This member ties the left and right sides of a desktop plotter's frame together, one at the front and one at the rear, 3,000 a year in all. From its middle, rubber feet with M4 screws sit beneath it at ±211 mm, corner brackets lie on its outer vertical face with M5 screws at ±186 and ±216 mm, 10 mm above the feet, and a steel bed rests on it 20 mm above the feet, held by M4 screws that must be free to shift sideways while the bed is lined up. The rear one also carries a small clamp on its inner face with two M3 screws near the middle, and a hand may press down anywhere with 100 N.

Four faces need fasteners in three thread sizes, and some must slide. A 20 x 20 V-slot profile has a groove on every face, so sliding nuts do all of it and the part needs only two saw cuts. A plain tube would need a drilled and threaded pattern, different at front and rear, and slots for the bed.

The height of 20 mm is the distance from feet to bed. The length is 442 mm: the outermost M5 nut is 9.5 mm long and centred at 216, so it ends at 220.75, just inside the cut end at 221. The ends stay open, and all nuts slide in from there.

With 100 N midway between feet 422 mm apart, the moment is 10,550 N mm. On a second moment of about 6,800 mm⁴ that gives 16 MPa and 0.33 mm of sag, which is small for 6063-T6.

CAD program (CadQuery, mm):

```python
"""Cross member, along x from its middle; z = 0 is its mid-height, 10 above the feet."""

import cadquery as cq

CELL = 20
SLOT_MOUTH, SLOT_THROAT, SLOT_WIDE, SLOT_FLOOR = 9.2, 6.2, 11, 4.8
SLOT_LIP, SLOT_SIDE, SLOT_DEEP = 1.8, 3.4, 6.5
CORE_D, PROFILE_R = 4.2, 1.5
RAIL_X = 211
CROSS_L = 2 * RAIL_X + CELL


def slot_corners():
    """One V-slot of the cell, anticlockwise, opening along the first axis."""
    half = [
        (0, SLOT_MOUTH),
        ((SLOT_MOUTH - SLOT_THROAT) / 2, SLOT_THROAT),
        (SLOT_LIP, SLOT_THROAT),
        (SLOT_LIP, SLOT_WIDE),
        (SLOT_SIDE, SLOT_WIDE),
        (SLOT_DEEP, SLOT_FLOOR),
    ]
    return [(CELL / 2 - deep, -w / 2) for deep, w in half] + [(CELL / 2 - deep, w / 2) for deep, w in reversed(half)]


length = CROSS_L

bar = (
    cq.Workplane("XY")
    .box(length, CELL, CELL)
    .edges("|X")
    .fillet(PROFILE_R)
    .faces(">X")
    .workplane(origin=(0, 0, 0))
    .hole(CORE_D)
)

slot = cq.Workplane("YZ").polyline(slot_corners()).close().extrude(length / 2, both=True)
for turn in (0, 90, 180, 270):
    bar = bar.cut(slot.rotate((0, 0, 0), (1, 0, 0), turn))

result = bar
```
